This is the rear upper cover of a pool robot, with its carrying handle. Datum: mid-wheelbase, x to the nose, z up from the floor; mm.
- Fender below: seat z 167.5, 4.2 screws at (−96, ±129) and (−119, ±127).
- End housing: seat z 198, 4.2 screws at (−156.5, ±83).
- Hood ahead: seam at x −80, except a deck 184 wide that reaches x −30. Shared section at the seam: 290 wide at z 160, crown z 236.
- Hinge forks: seat z 201, 3.5 screws at (−108, ±92) and (−108, ±116). The open hood's arms stop at (−87, ±104), z 213.
- Outlet grille: 74 across at (−85, 0), barbs catching at z 221.
- M20 charging socket at (−106, −74), seat z 233; M12 switch, from below, at (−106, 74), seat z 221, its nut on z 224.
- Lift: 200 N at x −188.
- Sun and chlorinated water; 40,000 a year.

The shell lives in sun and is gripped wet, so I mould it in ASA with a 3 mm wall. Handle and cover are one piece: a bolted-on handle would put the 200 N through an extra joint. The hand opening is about 135 mm wide and 43 deep, with a collar round it, so the grip is a channel, open below, with a smooth wall on both sides. Four ribs stand in the grip, and a wall at x −130 stiffens the shell behind the deck.

The two screws at x −156.5 are the nearest to the pull, 31.5 mm ahead of it. Their bosses, like all the others, hang from the roof and end square on their seats, also where the shell's lower edge slants away. Socket and switch get flat round plinths, 37 mm across, because the roof is curved there. Small teeth beside each grille barb stop the grille turning with the swirl. Three crossed ribs form each hood stop, so that the arm meets a stiff point and not bare skin.

The part in FreeCAD (millimetres):

```python
"""Top shell. Handle, outlet deck, and the plinths of cap and knob."""

import math
import FreeCAD as App
import Part
from FreeCAD import Vector

SIDES = (-1, 1)
DRAFT = 0.6  # least draft, degrees
WALL = 3  # outer shells
SEAM = 0.6  # gap between shells
SCREW = {2.9: (5.5, 2.4, 2.3, 3.2, 6), 3.5: (6.6, 2.9, 2.8, 3.9, 7), 4.2: (8, 3.5, 3.3, 4.6, 8.4)}
HANDLE_WELLS = [(-156.5, s * 83, 195) for s in SIDES]
CANOPY_FOOT = 160
CANOPY = [(-225, 130, (123, 194), (100, 216), (60, 222), 225),
          (-195, 134, (127, 195), (104, 222), (70, 234), 238),
          (-165, 139, (131, 196), (109, 223), (79, 239), 244),
          (-125, 143, (134, 195), (116, 218), (86, 233), 238),
          (-80, 145, (136, 194), (120, 214), (90, 231), 236),
          (-25, 145, (136, 195), (120, 214), (91, 232), 236),
          (35, 143, (135, 195), (118, 213), (93, 230), 234),
          (95, 140, (132, 193), (114, 211), (94, 225), 228),
          (145, 135, (128, 191), (111, 207), (94, 216), 219),
          (195, 127, (122, 186), (107, 197), (94, 201), 204)]
SILL_Z = 167.5
HOOD_SEAM, TONGUE_X, TONGUE_HALF, TONGUE_CORNER = -80, -30, 92, 16
HANDLE_PLAN = [(-20, 152), (-80, 148), (-115, 141), (-145, 131), (-166, 116), (-182, 95), (-195, 66), (-204, 33), (-207, 0)]
HANDLE_FACET = [(160, 2), (160, 2), (172, 10), (192, 26), (209, 35), (223, 46), (230, 45), (229, 45), (228, 45)]  # at each of these: its foot, its lean
HANDLE_EDGE = [(-115, SILL_Z), (-131, 171), (-147, 183), (-165, 199), (-180, 212), (-195, 217), (-230, 218)]  # lower edge, from the side
GRIP_REAR, GRIP_CORNER, GRIP_FRONT, GRIP_Z = -172, (-163, 57), (-128, 68), 221
PUMP_X = -85
GRILLE_R = 37
GRILLE_CATCH = 221
GRILLE_CLIP_HALF = 4
GRILLE_CLIPS = range(20, 360, 90)
CAP_X, CAP_Y, PLINTH_D, PLINTH_Z = -106, 74, 37, 233
SOCKET_THREAD = 20
SWITCH_SEAT = 224
SCORE_X, SCORE_WIDTH, SCORE_DEPTH = -114, 2, 0.9  # the lines moulded outboard of the cap and the knob, and along the deck's edge
DECK_SCORES = (-5, -11)
BULKHEAD_X, BULKHEAD = -130, [(145, 250), (145, 174), (125, 174), (123.5, 182), (116.5, 182), (111, 198.6)]
SHELL_BOSSES = [(x, s * y) for x, y in ((-96, 129), (-119, 127)) for s in SIDES]
HINGE_X = -108
HINGE_Y = 104
HINGE_Z = 207
ARM_WIDTH = 12
FORK_Z = 201
STOP_REACH = 21
FORK_SCREWS = [(HINGE_X, HINGE_Y + s * 12) for s in SIDES]
HOUSING_STEP = [(178, -187, 116, 62), (198, -181, 110, 60)]


def slope(length, degrees=DRAFT):
    return abs(length) * math.tan(math.radians(degrees))


def both_sides(half):
    """An outline of (y, z) points from its half at +y."""
    return [*half, *[(-y, z) for y, z in reversed(half) if y]]


def polygon(points):
    """A closed outline through points."""
    return Part.makePolygon([*points, points[0]])


def ring(arcs):
    """A closed outline of arcs, each through three points, with lines between them."""
    edges = []
    for arc, after in zip(arcs, [*arcs[1:], arcs[0]]):
        edges.append(Part.Arc(*arc).toShape())
        if not arc[2].isEqual(after[0], 1e-6):
            edges.append(Part.makeLine(arc[2], after[0]))
    return Part.Wire(edges)


def turned(profile):
    """A body of revolution about Z through (r, z) points."""
    face = Part.Face(polygon([Vector(r, 0, z) for r, z in profile]))
    return face.revolve(Vector(0, 0, 0), Vector(0, 0, 1), 360)


def across(outline, half=200):
    """A side view of (x, z) points, drawn right across."""
    return Part.Face(polygon([Vector(x, -half, z) for x, z in outline])).extrude(Vector(0, 2 * half, 0))


def rectangle(x0, x1, y0, y1):
    return [(x0, y0), (x1, y0), (x1, y1), (x0, y1)]


def level(z, x0, x1, half, corner):
    """A rectangle at a height, with its corner radius."""
    if not corner:
        return polygon([Vector(x, y, z) for x, y in rectangle(x0, x1, -half, half)])
    arcs = []
    for k, (x, y) in enumerate(rectangle(x0 + corner, x1 - corner, corner - half, half - corner)):
        angles = [math.radians(180 + 90 * k + turn) for turn in (0, 45, 90)]
        arcs.append([Vector(x + corner * math.cos(t), y + corner * math.sin(t), z) for t in angles])
    return ring(arcs)


def block(x0, x1, half, root, tip, corner=0.0, draft=1.0):
    """A drafted block that has these sizes at its tip and grows toward its root."""
    more = slope(tip - root, draft)
    return Part.makeLoft([level(root, x0 - more, x1 + more, half + more, corner and corner + more),
                          level(tip, x0, x1, half, corner)], True, True)


def cone(d, root, tip, draft=DRAFT):
    """A boss or core pin on Z, d across at its tip."""
    return turned([(0, root), (d / 2 + slope(tip - root, draft), root), (d / 2, tip), (0, tip)])


def bore(d, mouth, floor, lead=0.4, draft=DRAFT):
    """A cored hole on Z with a lead-in at its mouth, d across 4 mm in."""
    step, r = math.copysign(lead, floor - mouth), d / 2 + slope(4, draft)
    return turned([(0, mouth), (r + lead, mouth), (r, mouth + step), (r - slope(floor - mouth, draft), floor), (0, floor)])


def put(shape, places):
    """A feature at each of the places."""
    return [shape.translated(Vector(x, y, 0)) for x, y in places]


def d_section(d, flat, z0, z1):
    """A round with a flat on its +X side."""
    body = Part.makeCylinder(d / 2, z1 - z0, Vector(0, 0, z0))
    return body.cut(Part.makeBox(d, 2 * d, z1 - z0, Vector(flat, -d, z0)))


def inset(points, by):
    """An anticlockwise run of points, moved inward."""
    normals = [Vector(a[1] - b[1], b[0] - a[0], 0).normalize() for a, b in zip(points, points[1:])]
    shifts = [(m + n) / (1 + m.dot(n)) for m, n in zip([normals[0], *normals], [*normals, normals[-1]])]
    return [(p[0] + by * s.x, p[1] + by * s.y) for p, s in zip(points, shifts)]


def roof(shape, x, y):
    """The height of a body over a point."""
    line = Part.makeLine(Vector(x, y, 0), Vector(x, y, 400))
    return max(v.Z for v in shape.common(line).Vertexes)


def canopy(wall=0.0):
    """A loft through faceted sections with a crowned top, or the room that a wall leaves inside it."""
    sections = []
    for x, foot, *creases, crown in CANOPY:
        side = inset([(foot, CANOPY_FOOT - wall), *creases, (0, 2 * crown - creases[-1][1])], wall)[:-1]
        points = [Vector(x, y, z) for y, z in [*side[::-1], *[(-y, z) for y, z in side]]]
        lines = [Part.makeLine(a, b) for a, b in zip(points, points[1:])]
        top = Part.Arc(points[-1], Vector(x, 0, crown - wall), points[0]).toShape()
        sections.append(Part.Wire([*lines, top]))
    return Part.makeLoft(sections, True, False, False, 8)


def shell_bosses(room, places, size):
    """Bosses to leave standing in a shell's room; places are (x, y, lower end)."""
    return [cone(SCREW[size][4], roof(room, x, y) + 12, end).translated(Vector(x, y, 0)) for x, y, end in places]


def boss_ends(places, size):
    """The lower ends of bosses, which stay square where they reach below a shell's slanted edge"""
    return [cone(SCREW[size][4] + 1, end + 10, end).translated(Vector(x, y, 0)) for x, y, end in places]


def shell_pilots(room, places, size):
    """Their pilot holes, cored up to the wall."""
    pilots = []
    for x, y, end in places:
        top = min(roof(room, x + a, y + b) for a in (-1.2, 1.2) for b in (-1.2, 1.2)) - 0.2
        pilots.append(bore(SCREW[size][2], end, top).translated(Vector(x, y, 0)))
    return pilots


def handle_plan(wall=0.0):
    """The upright band that runs round the back of the handle, and the facet that bevels its upper edge."""
    outline, facet = [*HANDLE_PLAN, *[(x, -y) for x, y in HANDLE_PLAN[-2::-1]]], HANDLE_FACET + HANDLE_FACET[-2::-1]
    low, high, runs = 155, 250, []
    for k, (foot, lean) in enumerate(facet):
        foot -= slope(wall, lean / 2)
        inward = wall + slope(foot - low, 1.7)
        runs.append([Vector(*inset(outline, by)[k], z) for by, z in ((wall, low), (inward, foot), (inward + slope(high - foot, lean), high))])
    sections = []
    for points in zip(*runs):
        curve = Part.BSplineCurve()
        curve.interpolate(Points=list(points), Parameters=[float(k) for k in range(len(points))])
        sections.append(Part.Wire([curve.toShape(), Part.makeLine(points[-1], points[0])]))
    return Part.makeLoft(sections, True, True)


def under_handle():
    return across([(0, SILL_Z), *HANDLE_EDGE, (HANDLE_EDGE[-1][0], 140), (0, 140)])


def grip_hole(wall=0.0):
    """The opening for the hand, drafted downward; with a wall, its collar."""
    (a, b), (c, d) = GRIP_CORNER, GRIP_FRONT
    a, b, c, d, rear, corner = a - wall, b + wall, c + wall, d + wall, GRIP_REAR - wall, 5 + wall
    radius = ((a - rear) ** 2 + b ** 2) / (2 * (a - rear))  # of the rear edge
    centre = Vector(rear + radius, 0, 0)
    along = Vector(a - c, b - d, 0).normalize()
    out = Vector(along.y, -along.x, 0)
    # centres of the rounded corners
    front = Vector(c - corner, d - corner * (1 - out.x) / out.y, 0)
    start = front - centre
    run = start.dot(along)
    back = front + along * (math.sqrt(run ** 2 - start.dot(start) + (radius - corner) ** 2) - run)
    outward = (back - centre).normalize()
    sections = []
    for z, r in ((250, corner), (250 - 56, corner - slope(56, 1.5))):
        upper = [[middle + Vector(n).normalize() * r + Vector(0, 0, z) for n in (u, u + v, v)]
                 for middle, u, v in ((front, Vector(1, 0, 0), out), (back, out, outward))]
        lower = [[Vector(p.x, -p.y, p.z) for p in arc[::-1]] for arc in upper[::-1]]
        sections.append(ring([*upper, [upper[1][2], Vector(rear + corner - r, 0, z), lower[0][0]], *lower]))
    return Part.makeLoft(sections, True, True)


def under_collar():
    step = HOUSING_STEP[1][0] + SEAM
    return across([(-190, 150), (-190, GRIP_Z), (-160, GRIP_Z), (-140, step), (-110, step), (-110, 150)])


def tongue(more, draft):
    """The deck round the outlet reaches forward into the hood."""
    return block(-150, TONGUE_X + more, TONGUE_HALF + more, 205, 245, TONGUE_CORNER, draft)


def tongue_score(more):
    """The room of a line that runs beside the deck's edge."""
    return tongue(more, -DRAFT).cut(tongue(more - SCORE_WIDTH, DRAFT))


def before_shell():
    """All that lies in front of the top shell's edge."""
    front = across([(HOOD_SEAM - 0.3, 150), (HOOD_SEAM - 1, HINGE_Z), (HOOD_SEAM - 4, 250), (220, 250), (220, 150)])
    return front.cut(tongue(0, DRAFT))


cap, knob = (CAP_X, -CAP_Y), (CAP_X, CAP_Y)
mounts = [(x, y, SILL_Z) for x, y in SHELL_BOSSES] + [(x, y, top + WALL) for x, y, top in HANDLE_WELLS]
forks = [(x, s * y, FORK_Z) for x, y in FORK_SCREWS for s in SIDES]

inside = canopy(WALL)
room = inside.common(handle_plan(WALL))
room = room.cut(grip_hole(WALL - 0.3).cut(under_collar()))
room = room.cut(shell_bosses(inside, mounts, 4.2))
room = room.cut(shell_bosses(inside, forks, 3.5))
room = room.cut(put(cone(PLINTH_D - 4, 250, PLINTH_Z - 3.8), [cap]))
room = room.fuse(put(cone(PLINTH_D - 8, 220, PLINTH_Z - 3.8), [cap])).removeSplitter()
room = room.cut(put(cone(PLINTH_D - 3, 250, SWITCH_SEAT - WALL), [knob]))
room = room.cut(put(cone(2 * GRILLE_R + 4.8, 250, GRILLE_CATCH), [(PUMP_X, 0)]))
tooth = block(GRILLE_R + 0.2, GRILLE_R + 1.5, 1, GRILLE_CATCH, GRILLE_CATCH - 2.5)  # beside each barb, against the swirl
teeth = []
for turn in GRILLE_CLIPS:
    for s in SIDES:
        beside = tooth.translated(Vector(0, s * (GRILLE_CLIP_HALF + 1.5), 0))
        teeth.append(beside.rotated(Vector(0, 0, 0), Vector(0, 0, 1), turn).translated(Vector(PUMP_X, 0, 0)))
room = room.cut(teeth)
for x0, x1, half, clear in ((-3, 3, 1.3, 0), (-1, 1, 17, 0.5), (-40, 0, 0.8, 2)):  # stops of the open hood, each with a rib across it and one behind it
    stop = block(x0, x1, half, 240, HINGE_Z + ARM_WIDTH / 2 + clear)
    room = room.cut(put(stop, [(HINGE_X + STOP_REACH, s * HINGE_Y) for s in SIDES]))
bulkhead = Part.Face(polygon([Vector(BULKHEAD_X - 5, y, z) for y, z in both_sides(BULKHEAD)])).extrude(Vector(10, 0, 0))
room = room.cut(bulkhead.common(block(BULKHEAD_X - 0.6, BULKHEAD_X + 0.6, 150, 250, BULKHEAD[1][1], draft=DRAFT)))
# ribs in the handle
room = room.cut(put(block(-215, GRIP_REAR + 4, 0.7, 250, GRIP_Z + 1), [(0, y) for y in (-42, -14, 14, 42)]))

shell = canopy().common(handle_plan())
line = [(SCORE_X, CAP_Y + PLINTH_D / 2 + 3), (SCORE_X + 1, 114), (SCORE_X + 5, 131)]
groove = [*[(x + SCORE_WIDTH, y) for x, y in line], *line[::-1]]
groove_floor = inset([groove[-1], *groove, groove[0]], slope(240 - 190))[1:-1]
score = Part.makeLoft([polygon([Vector(x, y, 240) for x, y in groove]),
                       polygon([Vector(x, y, 190) for x, y in groove_floor])], True, True)
scores = [score, score.mirror(Vector(0, 0, 0), Vector(0, 1, 0))]
scores += [tongue_score(more).common(across(rectangle(-62, 0, 200, 250))) for more in DECK_SCORES]
under_scores = canopy(SCORE_DEPTH)
shell = shell.cut([s.cut(under_scores) for s in scores])
shell = shell.fuse(put(cone(PLINTH_D, PLINTH_Z - 8, PLINTH_Z, 12), [cap, knob]))
shell = shell.cut(put(cone(PLINTH_D, 250, PLINTH_Z, 20), [cap, knob])).removeSplitter()
shell = shell.cut(room)
shell = shell.cut(before_shell())
shell = shell.cut(under_handle().cut(grip_hole(WALL + 1)).cut(boss_ends(mounts, 4.2)))
shell = shell.cut(grip_hole())
shell = shell.cut(put(cone(2 * GRILLE_R + 0.5, 245, GRILLE_CATCH), [(PUMP_X, 0)]))
shell = shell.cut(put(d_section(SOCKET_THREAD + 0.3, SOCKET_THREAD / 2 - 0.7, 220, 240), [cap]))
shell = shell.cut(put(cone(PLINTH_D - 8.6, PLINTH_Z + 1, SWITCH_SEAT), [knob]))
shell = shell.cut(put(d_section(12.3, 5.6, 215, 230), [knob]))
shell = shell.cut(shell_pilots(inside, mounts, 4.2))
shell = shell.cut(shell_pilots(inside, forks, 3.5))

result = shell.removeSplitter()
Part.show(result)
```
